A drone motor has to stand upright at the end of a brick beam; 80,000 holders a year. Datum: motor axis, at the level of the beam's underside; x outboard, z up (mm).

- Motor: can 10 x 20, pressed in from above, underside at z 4. Its leads drop out at x −2. Lift 0.6 N, torque 3.6 mN m.
- Beam: top face z 7.8, outer end x −7.1. Pins 4.8 across, for 4.9 holes, at x −11 and −19, grip 6.2 between counterbores 6.2 x 0.8.
- Guard clip: a C with a 12.3 bore, open inboard, pushed on from above. It spans z 7.95 to 14.05 and has a notch 5.8 wide and 2.45 high underneath at +x. It must not slide, turn or tip.
- Leg tray from below: a round cup, 12.8 inside, up to z 1; a hook 4.4 wide that grips an edge at x 1.1, z 3.
- Guard push: 15 N, level, at z 30.5.

The clip's bore fixes the outside: a 12.6 mm sleeve, so that the 12.3 clip grips. It is moulded in ABS, which takes a press fit and snaps.

The sleeve is 15.6 mm high, and a lug 7.8 high lies on the beam with two standard pin holes. The push acts 18.8 mm above the lug's middle: 15 x 18.8 = 282 N mm, or about 13 MPa on a section of some 21 mm³.

A plain 10 mm bore would split or drop the motor as sizes vary. Six pointed ribs, 9.8 across their tips, are crushed instead and spare the wall. The can stops on a ledge at z = 4. Below it, the inboard part of the floor is open for leads and hook, and the rest is the shelf that the hook grips.

Tabs above and below the clip, the upper ones ramped for its way down, keep it from sliding and tipping. The outboard one enters its notch, carries it and limits its turning. A slide from each side of the mould forms the room between them.

The model, in build123d:

```python
"""Motor holder. Origin on the motor's axis, at the underside; the lug points to -x."""

import functools
import math
from build123d import *

PITCH = 8
HOLE_D, CBORE_D, CBORE_H = 4.9, 6.2, 0.8
BEAM_W, BEAM_H = 7.8, 7.8
RING_D, POCKET_W = 7.2, 5.6
POCKET_H = 3.2
DRAFT, WALL_DRAFT = 0.6, 1
ARM = 35
BEAM_HOLES = [k * PITCH for k in range(-1, 4)]
HOLDER_HOLES = BEAM_HOLES[3:]
SLEEVE_D, SLEEVE_MOUTH_D = 12.6, 10.35
SEAT_D, SEAT_L, SEAT_RIBS, CRUSH_ANGLE = 9.8, 10, 6, 60  # crush ribs, 0.2 tight on the can
MOTOR_LEDGE, LEDGE_D, RECESS_D, SHELF_Z, SHELF_T, SHELF_X = 4, 8.6, 9.92, 1.8, 1.2, 1.1
TAB_W, TOP_TAB_H, TOP_TAB_R, TOP_TAB_ANGLE, LOW_TAB_H, LOW_TAB_R = 2.2, 1.4, 7.3, 35, 2.6, 8.2
JAW_TAB_ANGLE, JAW_TAB_R = 115, 7.5  # tabs under and over the jaws of the guard's clip
UP = (Align.CENTER, Align.CENTER, Align.MIN)


def tan(angle):
    return math.tan(math.radians(angle))


def level(z):
    return Plane.XY.offset(z)


def span(xs, ys):
    """A rectangle between two values of each coordinate."""
    with BuildSketch() as sketch:
        with Locations(((xs[0] + xs[1]) / 2, (ys[0] + ys[1]) / 2)):
            Rectangle(abs(xs[1] - xs[0]), abs(ys[1] - ys[0]))
    return sketch.sketch


@functools.cache
def pin_hole():
    """The room of a pin hole with its two counterbores, from z = 0 to a beam's height."""
    mouth = HOLE_D / 2 + (BEAM_H / 2 - CBORE_H) * tan(DRAFT)
    with BuildPart() as hole:
        with BuildSketch(Plane.XZ):
            Polygon((0, 0), (CBORE_D / 2, 0), (CBORE_D / 2 - 0.03, CBORE_H), (mouth, CBORE_H), (HOLE_D / 2, BEAM_H / 2), (mouth, BEAM_H - CBORE_H),
                    (CBORE_D / 2 - 0.03, BEAM_H - CBORE_H), (CBORE_D / 2, BEAM_H), (0, BEAM_H), align=None)
        revolve(axis=Axis.Z)
    return hole.part


def waist(width, ring, far=PITCH, far_ring=None):
    """The hourglass between the ring round a hole at the origin and the next one."""
    with BuildSketch() as sketch:
        add(span((0, far), (-width / 2, width / 2)))
        Circle(ring / 2, mode=Mode.SUBTRACT)
        with Locations((far, 0)):
            Circle((far_ring or ring) / 2, mode=Mode.SUBTRACT)
    return sketch.sketch


@functools.cache
def beam_pockets(far=PITCH, far_ring=None):
    """The two pockets that core out a beam between two holes."""
    with BuildPart() as pockets:
        extrude(waist(POCKET_W, RING_D, far, far_ring), POCKET_H, taper=DRAFT)
        mirror(about=level(BEAM_H / 2))
    return pockets.part


def crush_rib(tip, depth):
    """The section of a pointed rib in a bore, with its tip at this radius."""
    with BuildSketch() as section:
        Polygon((tip, 0), (tip + depth, -depth * tan(CRUSH_ANGLE / 2)), (tip + depth, depth * tan(CRUSH_ANGLE / 2)), align=None)
    return section.sketch


holes, top = [s - ARM for s in HOLDER_HOLES], 2 * BEAM_H
with BuildPart() as seat_rib:  # pointed, so that the can crushes it and spares the sleeve; its top is a lead-in
    loft([level(z) * crush_rib(d / 2, 0.45) for z, d in ((MOTOR_LEDGE, SEAT_D), (MOTOR_LEDGE + SEAT_L, SEAT_D), (top - 0.3, SLEEVE_MOUTH_D + 0.1))], ruled=True)
with BuildPart() as holder:
    with BuildSketch(level(BEAM_H)):
        Circle(SLEEVE_D / 2)
    extrude(amount=BEAM_H, taper=DRAFT, both=True)
    with BuildSketch(level(BEAM_H)):
        with Locations((holes[0] / 2, 0)):
            SlotCenterToCenter(-holes[0], BEAM_W)
    extrude(amount=BEAM_H, taper=DRAFT)
    for angle in (TOP_TAB_ANGLE, -TOP_TAB_ANGLE, JAW_TAB_ANGLE, -JAW_TAB_ANGLE):  # ramped tabs that the guard's clip snaps under
        with BuildSketch(Plane.XZ.rotated((0, 0, angle))):
            Polygon((0, top - TOP_TAB_H), (TOP_TAB_R, top - TOP_TAB_H), (TOP_TAB_R, top - TOP_TAB_H + 0.3), (TOP_TAB_R - 1.15, top), (0, top), align=None)
        extrude(amount=TAB_W / 2, both=True)
    with BuildSketch(level(BEAM_H)):  # tabs under the jaws, so that a bump can't tip the clip
        with Locations([Rot(0, 0, side * JAW_TAB_ANGLE) for side in (1, -1)]):
            add(span((SLEEVE_D / 2 - 1, JAW_TAB_R), (-TAB_W / 2, TAB_W / 2)))
    extrude(amount=-TOP_TAB_H)
    extrude(level(BEAM_H) * span((0, LOW_TAB_R), (-TAB_W, TAB_W)), LOW_TAB_H)  # tab that carries and clocks the clip
    with BuildSketch(Plane.XZ):  # mouth, seat and ledge for the size 1020 can
        shelf_top = SHELF_Z + SHELF_T
        Polygon((0, shelf_top), (LEDGE_D / 2, shelf_top), (LEDGE_D / 2 + 0.05, MOTOR_LEDGE), (SLEEVE_MOUTH_D / 2 - (top - MOTOR_LEDGE) * tan(DRAFT), MOTOR_LEDGE),
                (SLEEVE_MOUTH_D / 2, top), (0, top), align=None)
    revolve(axis=Axis.Z, mode=Mode.SUBTRACT)
    with PolarLocations(0, SEAT_RIBS):
        add(seat_rib.part)
    Cone(RECESS_D / 2, RECESS_D / 2 - 0.1, SHELF_Z, align=UP, mode=Mode.SUBTRACT)
    with BuildSketch(level(SHELF_Z)):  # way for the leads and the tray's hook
        Circle(LEDGE_D / 2)
        add(span((SHELF_X, SLEEVE_D), (-SLEEVE_D, SLEEVE_D)), mode=Mode.SUBTRACT)
    extrude(amount=SHELF_T, taper=2 * WALL_DRAFT, mode=Mode.SUBTRACT)
    with Locations([(x, 0, BEAM_H) for x in holes]):
        add(pin_hole(), mode=Mode.SUBTRACT)
    with Locations((holes[0], 0, BEAM_H)):
        add(beam_pockets(), mode=Mode.SUBTRACT)
    with Locations((holes[1], 0, BEAM_H)):
        add(beam_pockets(-holes[1], SLEEVE_D + 0.4), mode=Mode.SUBTRACT)

result = holder.part
```
